Drive cages in a server stand on a deck and are held at the top by this bracket, through two rubber grommets. It has to come off the front wall quickly, because the cage can't be lifted out until it does.

Datum: the top of the front wall's flange, the wall's front face, and the cage's middle.

The flange is 14.5 deep. It has M3 threads at x ±25.5, 9 behind the face. The grommets sit at x ±30.5, 39 behind the face. Each has a groove 10 in diameter and 1 wide, whose lower side is 5.5 below the flange's top, between 14 mm rims. Shoulder screws hold the grommets to the cage; their heads rise 3.5 above the groove. The case's cover lies 2.3 above the flange's top.

If someone leans on an open drive door with 25 N, the cage pulls the grommets forward with 23 N in all. Dry air. Three per case, 9,000 a year.

The cover decides the shape. A flat plate on the flange would lift the screw heads to 4.5 mm above it, and the cover is at 2.3. So the plate steps down 5.5 mm behind the flange, and the heads stay 3.3 mm below the cover.

The 23 N acts along the plate, where 1.0 mm of galvanised steel is stiff. Only the step bends: 23 x 5.5 = 127 Nmm over 81 mm of width, about 9 MPa. A 5 mm lip turned up at the rear stiffens the free edge.

Each grommet enters a 15.5 mm hole, which passes its 14 mm rim, and is pushed sideways through a 7 mm neck into a 10 mm seat. The rubber squeezes through the neck and then can't slip back by itself.

The M3 holes are countersunk, so two screws free the bracket from the wall and no heads stand up under the cover. The shoulder screws still hold it to the cage, and it comes out with the cage. At 9,000 a year a progressive die makes it, and tumbling takes off the burrs.

The model, in CadQuery:

```python
"""Hanger. The wall's front face is at y = 5, the top of its flange at z = 172.5, the cage's middle at x = 0."""

import cadquery as cq

TI = 1.0
SIDES = (-1, 1)
FRAME_TOP = 172.5
CAGE_TOP = 165
HANGER_W, HANGER_Y, HANGER_STEP, HANGER_END = 81, 9, 26, 58
GROMMET_X = 30.5
GROMMET_Y = 44
GROMMET_FLANGE = 2

HANGER_SCREWS = [(s * 25.5, 14) for s in SIDES]
FLAT_HEAD, SINK = 5.4, 120  # low countersunk heads, 120 degrees
SCREW_HOLE = 3.3

z = CAGE_TOP + GROMMET_FLANGE

# Bent sheet
hanger = (
    cq.Workplane("YZ")
    .polyline([
        (HANGER_Y, FRAME_TOP),
        (HANGER_STEP, FRAME_TOP),
        (HANGER_STEP, z),
        (HANGER_END, z),
        (HANGER_END, z + 5),
        (HANGER_END - TI, z + 5),
        (HANGER_END - TI, z + TI),
        (HANGER_STEP + TI, z + TI),
        (HANGER_STEP + TI, FRAME_TOP + TI),
        (HANGER_Y, FRAME_TOP + TI),
    ])
    .close()
    .extrude(HANGER_W / 2, both=True)
)

inner_bends = [(HANGER_STEP, FRAME_TOP), (HANGER_STEP + TI, z + TI), (HANGER_END - TI, z + TI)]
outer_bends = [(HANGER_STEP + TI, FRAME_TOP + TI), (HANGER_STEP, z), (HANGER_END, z)]
for bends, radius in ((inner_bends, TI), (outer_bends, 2 * TI)):
    for bend in bends:
        hanger = hanger.edges(cq.selectors.NearestToPointSelector((0, *bend))).fillet(radius)

hanger = hanger.edges("|Z and <Y").fillet(2)

# keyholes for the grommets
keyholes = (
    cq.Workplane("XY", origin=(0, 0, z))
    .pushPoints([(s * (GROMMET_X - 15), GROMMET_Y) for s in SIDES])
    .circle(7.75)
    .extrude(TI)
    .pushPoints([(s * (GROMMET_X - 7.5), GROMMET_Y) for s in SIDES])
    .rect(15, 7)
    .extrude(TI)
    .pushPoints([(s * GROMMET_X, GROMMET_Y) for s in SIDES])
    .circle(5)
    .extrude(TI)
)
hanger = hanger.cut(keyholes)

result = (
    hanger.copyWorkplane(cq.Workplane("XY", origin=(0, 0, FRAME_TOP + TI)))
    .pushPoints(HANGER_SCREWS)
    .cskHole(SCREW_HOLE, FLAT_HEAD, SINK)
)
```
